Subject: the loose flange that clamps a 400 mm saw blade.

All distances run outward from the blade's outer face. The arbor has a 29.98 mm seat up to 7.75 mm, a groove up to 9.75 mm, and then a left-hand thread M24 x 1.5. A nut 36 mm across flats presses on the flange. On the blade's other side, the fixed flange bears from 66 to 90 mm in diameter, and again inside 52 mm. Two 6 mm pins, 42 mm apart across the axis, come through the blade and end at 8 mm.

The motor puts up to 17.5 Nm on the blade, which turns at 3,000 to 5,000 rpm and is braked to a stop within 10 seconds. The flange comes off at every blade change and must go back true. We make 300 saws a year.

The blade must be gripped at the same ring on both sides, or it dishes. The flange therefore touches with its rim alone, from 66 mm outward. Inside that, the face is relieved by 0.5 mm.

Saw flanges should measure at least a quarter of the blade's diameter, so this one is 100 mm across. At 90 mm, to match the present fixed flange, it would be 10 mm short. The fixed flange's designer is asked to make that one 100 mm too, and the two must change together, or they grip different rings. The arbor goes in with its fixed flange through a 90 mm slot in the cradle that carries the saw unit, so the cradle's designer is asked to widen that slot to 104 mm.

It is 10 mm thick at the hub, just past the end of the arbor's groove, so the nut meets the flange before the end of its thread. Outside the 52 mm hub it slopes down to 4 mm at the rim, where less is needed.

The bore is 30 mm, with 0.02 mm of play on the seat. Rim, relief and bore are turned in one chucking from C45, so the face runs true to the bore.

Two 6.4 mm holes slip over the pins. The flange then turns with the arbor, and braking can't twist it against the nut. The pins end 2 mm below its outer face, clear of the nut.

CAD program (CadQuery, mm):

```python
"""Blade flange."""

import cadquery as cq

BLADE_BORE = 30
DRIVE_PINS = [(-21, 0), (21, 0)]
FLANGE_D, FLANGE_T, FLANGE_HUB_R, FLANGE_RIM_R, FLANGE_RELIEF = 100, 10, 26, 33, 0.5  # a quarter of the blade's diameter


def flange_blank(d, relief):
    bore, rim = d / 2, FLANGE_D / 2
    return (
        cq.Workplane("XZ")
        .polyline([
            (bore, relief), (FLANGE_RIM_R, relief), (FLANGE_RIM_R, 0),
            (rim, 0), (rim, 4), (FLANGE_HUB_R, FLANGE_T), (bore, FLANGE_T),
        ])
        .close()
        .revolve(360, (0, 0, 0), (0, 1, 0))
    )


def make_blade_flange():
    """The loose flange presses with its rim alone."""
    return (
        flange_blank(BLADE_BORE, FLANGE_RELIEF)
        .faces(">Z").workplane(origin=(0, 0, 0))
        .pushPoints(DRIVE_PINS)
        .hole(6.4)
    )


result = make_blade_flange()
```
